A coil's terminal plate is pushed in from the front over a flat plastic seat until it is home. This part stops its left shoulder and guides the left side of its tongue. Take as datum the corner where those two faces meet, x right and y to the rear. The part lies to the left of and behind that corner. The seat has M4 threads at (-16.5, 16) and (-5.5, 16), 13 mm deep. Operators bring the plate in by hand, with its edge up to 10 mm too high, and it should slide down into place. In use, a plate with electrical contacts comes down to 24 mm above the seat. No live terminal may be bridged. The need is five a year.

Two square faces and a lead-in are all this needs. I mill it from acetal, which insulates and lets the plate slide.

It is a 22 x 22 mm block, 10 mm high, well under the 24 mm limit. The top front edge has a 5 mm bevel. A plate that arrives 5 to 10 mm high meets the slope and slides down by its own weight once the hand eases off, since the slope is 45 degrees and friction on acetal is only about 0.3. A hard push would drive it up the slope instead, so the operator lets it sink before pressing it home. The lower 5 mm of the front face stays upright as the stop.

Two M4 cap screws hold it, so it cannot turn. The seat's threads put them toward the rear, well clear of the bevel. Their counterbores are 7.5 mm wide and 4.5 mm deep, which sinks the 4 mm heads 0.5 mm below the top and leaves 5.5 mm of acetal under them. An M4 x 16 screw then reaches 10.5 mm into the seat.

The model, in CadQuery:

```python
"""Left block. The origin is the middle of its underside, 11 mm to the left of and 11 mm behind the datum corner."""

import cadquery as cq

CLEAR = {3: 3.4, 4: 4.5, 5: 5.5, 6: 6.6, 8: 9}  # ISO 273 medium
BLOCK = 22
BLOCK_H = 10
BLOCK_BEVEL = 5
BLOCK_SCREWS, BLOCK_SCREW_Y, COUNTERBORE = 11, 5, (7.5, 4.5)
BLOCK_HOLES = [(-BLOCK_SCREWS / 2, BLOCK_SCREW_Y), (BLOCK_SCREWS / 2, BLOCK_SCREW_Y)]

block = (
    cq.Workplane("XY")
    .rect(BLOCK, BLOCK)
    .extrude(BLOCK_H)
    # leads the terminal plate in
    .faces(">Z")
    .edges("<Y")
    .chamfer(BLOCK_BEVEL)
    .faces(">Z")
    .workplane(origin=(0, 0, BLOCK_H))
    .pushPoints(BLOCK_HOLES)
    .cboreHole(CLEAR[4], COUNTERBORE[0], COUNTERBORE[1])
)

result = block
```
